- A lit band in the right flank of an indoor robot, between two body panels that it also joins. It should look dark when unlit.
- Datum: the robot's middle on the floor; points are (ahead, up) in mm.
- Outer panel's edge: (−400, 363), (−244, 394), (−20, 422), (212, 432), (239, 355), (−44, 187), (−135, 187).
- Inner panel's edge: (−400, 354), (−244, 383), (−20, 409), (177, 413), (190, 351), (−52, 198), (−140, 198). The first and last points of both edges lie past the band's ends.
- Both panels are 3 mm thick and curved both ways. The inner one's back is cut flat 240.5 mm from the middle line, which thins its top edge to about 1 mm in front. The body is about 267 mm in half width at its crease, 330 mm up, and leans inward above it.
- The rear wheel's opening, radius 150 mm about (−235, 110), stays free; so does all behind −378, and below 356 up all behind the line from there to (−345, 308).
- Light: adhesive LED tape, 6 mm wide, 24 V, 6 W, on the band's back.
- Knocks from hands and trolleys. 50 a year.

A window that must also tie two curved panels together wants to lie behind both, with its edges hidden. I form it from 3 mm smoked acrylic: dark when off, and it lets the LEDs through. Vacuum-forming needs one simple tool, which suits 50 a year, and a router cuts the outline.

Its face lies 3.2 mm under the body's surface, which is the panels' thickness plus 0.2 mm of glue to take up the scatter of formed walls. It laps 9 mm behind the outer panel. Along the inner panel's top and lower edges the lap is 22 mm, wide enough for three hidden 4.5 mm holes that take the screws of the trimming jig. In front, the top 6 mm of that lap face the flat on the inner panel's back, where the gap opens to over 2 mm; the other 16 mm carry the bond.

The visible band is about 9 mm at its narrowest, by the tail, so the 6 mm tape fits behind it everywhere. The outline stops at the wheel opening, and the topmost edge keeps the full 3 mm. At the top front corner the back of the leaning sheet comes in to about 224 mm from the middle line, so the model's inner limit lies at 223 mm and takes nothing off. A flat trimmed at 229 mm would slant through the sheet there: it would leave about 2 mm at the outer panel's edge, and run out to a knife edge some 5 mm behind it, which can chip in trimming and crack at a knock.

CAD program (build123d, mm):

```python
"""Light guide right."""

import math
from collections import namedtuple
from functools import cache
from build123d import *

CUT, KEEP = Mode.SUBTRACT, Mode.INTERSECT
Y = Vector(0, 1, 0)
PITCH = {3: 0.5, 4: 0.7, 5: 0.8, 6: 1, 8: 1.25, 10: 1.5, 12: 1.75}
WALL = 3
SEAM = 0.6
DECK_FLAT = 120
SILL_Z = 50
BODY_ROWS = [
    (-440, 205, 238, 310, 214, 402, 25, 414), (-390, 227, 253, 312, 226, 408, 25, 422), (-340, 242, 261, 314, 231, 415, 25, 430),
    (-280, 250, 265.3, 317, 232, 424, 25, 440), (-200, 251, 266.2, 322, 231, 434, 25, 451), (-100, 251, 266.6, 328, 229, 445, 25, 460),
    (0, 251, 266.9, 334, 228, 452, 22, 462), (100, 251, 267.2, 339, 227, 455, 18, 462), (200, 251, 267.4, 343, 225, 456, 13, 462),
    (265, 247, 267, 346, 220, 455, 11, 462), (315, 227, 263, 348, 213, 454, 10, 462), (355, 198, 252, 349, 206, 453, 10, 462), (415, 146, 226, 350, 197, 449, 10, 457)]
DECK_HALF = 188
PANEL_END = -378
ARCHES = ((-235, 110, 150), (200, 118, 147))  # x, z, radius
GUIDE_OUT = [(-400, 363), (-244, 394, 1500), (-20, 422, 2000), (212, 432, 16), (239, 355, 22), (-44, 187, 70), (-135, 187)]
GUIDE_IN = [(-400, 354), (-244, 383, 1500), (-20, 409, 2000), (177, 413, 18), (190, 351, 22), (-52, 198, 60), (-140, 198)]
DOOR_END = [(PANEL_END, 356), (-345, 308, 6), (-372, 245), (-352, 185)]
GUIDE_BOND = 0.2
GUIDE_INSET = WALL + GUIDE_BOND
GUIDE_LAP, GUIDE_PEGS = 9, [(-5, 239), (144, 334), (-200, 378)]  # holes in its wide laps take the screws of the trimming jig
GUIDE_BACK = 223  # just clear of the sheet's back, so that the top edge keeps its full thickness


def outline(points):
    """A closed wire through (u, v) or (u, v, corner radius)."""
    spots, edges = [], []
    for k, (u, v, *r) in enumerate(points):
        p = Vector(u, v)
        if not r or not r[0]:
            spots.append([p])
            continue
        a, b = ((Vector(*points[i % len(points)][:2]) - p).normalized() for i in (k - 1, k + 1))
        half = math.acos(a.dot(b)) / 2
        spots.append([p + a * (r[0] / math.tan(half)), p + (a + b).normalized() * (r[0] / math.sin(half) - r[0]), p + b * (r[0] / math.tan(half))])
    for here, then in zip(spots, spots[1:] + spots[:1]):
        if len(here) == 3:
            edges.append(Edge.make_three_point_arc(*here))
        if (here[-1] - then[0]).length > 1e-6:
            edges.append(Edge.make_line(here[-1], then[0]))
    return Wire(edges)


def both_sides(half):
    """The whole of an outline that is given for u > 0."""
    return half + [(-u, *rest) for u, *rest in half[::-1]]


def grown(points, by):
    """An anticlockwise outline moved outward; by is one distance, or one for each side."""
    by = by if isinstance(by, list) else [by] * len(points)
    out = []
    for k, (u, v, *r) in enumerate(points):
        p = Vector(u, v)
        a, b = (p - Vector(*points[k - 1][:2])).normalized(), (Vector(*points[(k + 1) % len(points)][:2]) - p).normalized()
        turn = a.cross(b).Z
        q = p + (a * by[k] - b * by[k - 1]) / turn
        out.append((q.X, q.Y, max(r[0] + math.copysign(1, turn) * (by[k] + by[k - 1]) / 2, 0) if r and r[0] else 0))
    return out


def level(axis, at):
    """The plane square to an axis, with (x, y), (x, z) or (y, z) in it."""
    return {"z": Plane.XY.offset(at), "y": Plane.XZ.offset(-at), "x": Plane.YZ.offset(at)}[axis]


def lofted(rows, axis="z", ruled=True):
    """A body through (place along the axis, outline) rows."""
    return Solid.make_loft([level(axis, at) * outline(points) for at, points in rows], ruled)


def turned(profile):
    """A body of revolution about z from (radius, z) or (radius, z, corner radius)."""
    return Solid.revolve(Plane.XZ * Face(outline(profile)), 360, Axis.Z)


def slope(rows, k, i):
    a, b = rows[max(k - 1, 0)], rows[min(k + 1, len(rows) - 1)]
    return (b[i] - a[i]) / (b[0] - a[0])


def even(rows, count):
    """Rows at even steps, on curves that pass through the given ones and never overshoot them."""
    def rate(k, i):
        sides = [(rows[j + 1][i] - rows[j][i]) / (rows[j + 1][0] - rows[j][0]) for j in (k - 1, k) if 0 <= j < len(rows) - 1]
        return 2 * sides[0] * sides[-1] / (sides[0] + sides[-1]) if sides[0] * sides[-1] > 0 else 0

    out = []
    for n in range(count + 1):
        place = rows[0][0] + (rows[-1][0] - rows[0][0]) * n / count
        k = max(j for j in range(len(rows) - 1) if rows[j][0] <= place)
        h = rows[k + 1][0] - rows[k][0]
        t = (place - rows[k][0]) / h
        out.append((place, *(a + (b - a) * t * t * (3 - 2 * t) + h * t * (1 - t) * (rate(k, i) * (1 - t) - rate(k + 1, i) * t) for i, (a, b) in enumerate(zip(rows[k], rows[k + 1])) if i)))
    return out


Hole = namedtuple("Hole", "at way d depth kind sink pitch", defaults=("drill", 0, 0))


def drill_of(hole):
    """Diameter and depth of the drill that goes first."""
    pitch = hole.pitch or PITCH.get(hole.d, 0)
    return {"drill": (hole.d, hole.depth), "ream": (round(hole.d - 0.2, 1), hole.depth + 1), "tap": (round((hole.d - pitch) * 20) / 20, hole.depth + 2 * pitch)}[hole.kind]


def bores(holes):
    out = []
    for hole in holes:
        d, depth = drill_of(hole)
        mouth = [(hole.sink / 2, 0), (hole.d / 2, (hole.sink - hole.d) / 2)] if hole.sink else [(hole.d / 2, 0)]
        below = [(d / 2, hole.depth), (d / 2, depth)] if depth > hole.depth else []
        out.append(Plane(hole.at, z_dir=hole.way) * turned([(0, 0), *mouth, (hole.d / 2, hole.depth), *below, (0, depth + 0.3 * d)]))
    return out


@cache
def flanks(inset=0):
    """Flanks, shoulders and deck as one long body, inset under the skin."""
    rows, given = [], even(BODY_ROWS, 19)
    for k, (x, sill, wide, crease, top, high, r, deck) in enumerate(given):
        half = [(sill, SILL_Z), (wide, crease), (top, high, r), (DECK_FLAT, deck, 250)]
        lean = [(slope(given, k, 1) + slope(given, k, 2)) / 2, (slope(given, k, 2) + slope(given, k, 4)) / 2, slope(given, k, 5), slope(given, k, 7)]
        by = [-inset * math.hypot(1, s) for s in lean]
        rows.append((x, grown(both_sides(half), by + by[2::-1] + [inset])))
    return lofted(rows, "x", ruled=False)


def region(points):
    return Face(outline(points))


def disc(u, v, r):
    return Face(Wire.make_circle(r, Plane((u, v, 0))))


def one(shape):
    return max(shape.faces(), key=lambda f: f.area)


def arches():
    (x, z, r), front = ARCHES
    return [disc(x, z, r), disc(*front), region([(300, 100), (420, 100), (420, 115), (300, 217)]), region([(x, 40), (x + r + 9, 40), (x + r - 1, z + 18), (x, z + 18)])]


def across(face, near=DECK_HALF + SEAM, far=300):
    """A side outline drawn through the right flank."""
    return Solid.extrude(level("y", -near) * face, -Y * (far - near))


@cache
def layer(outer, inner):
    return flanks(outer).cut(flanks(inner))


def tail_region(gap=0):
    return region([(-480, 100), (-330, 100), *((x - gap, *rest) for x, *rest in DOOR_END[::-1]), (PANEL_END - gap, 480), (-480, 480)])


def guide_outline():
    band = GUIDE_IN + GUIDE_OUT[::-1]
    lapped = grown(band, [GUIDE_LAP + 13 * (k in (0, 1, 2, 4)) for k in range(len(band))])
    return one(region([(x, z, max(r, 8) if spot[2:] else 0) for (x, z, r), spot in zip(lapped, band)]).cut(*arches(), tail_region()))


def side_holes(spots, d, side):
    return [Hole((x, side * 270, z), (0, -side, 0), d, 36) for x, z in spots]


def guide_holes(side=-1):
    return side_holes(GUIDE_PEGS, 4.5, side)


@cache
def make_light_guide_right():
    """Smoked acrylic, bonded behind the outer and the inner panel, which it joins."""
    with BuildPart() as part:
        add(layer(GUIDE_INSET, GUIDE_INSET + WALL))
        add(across(guide_outline(), GUIDE_BACK), mode=KEEP)
        add(bores(guide_holes()), mode=CUT)
    return part.part


result = make_light_guide_right()
```
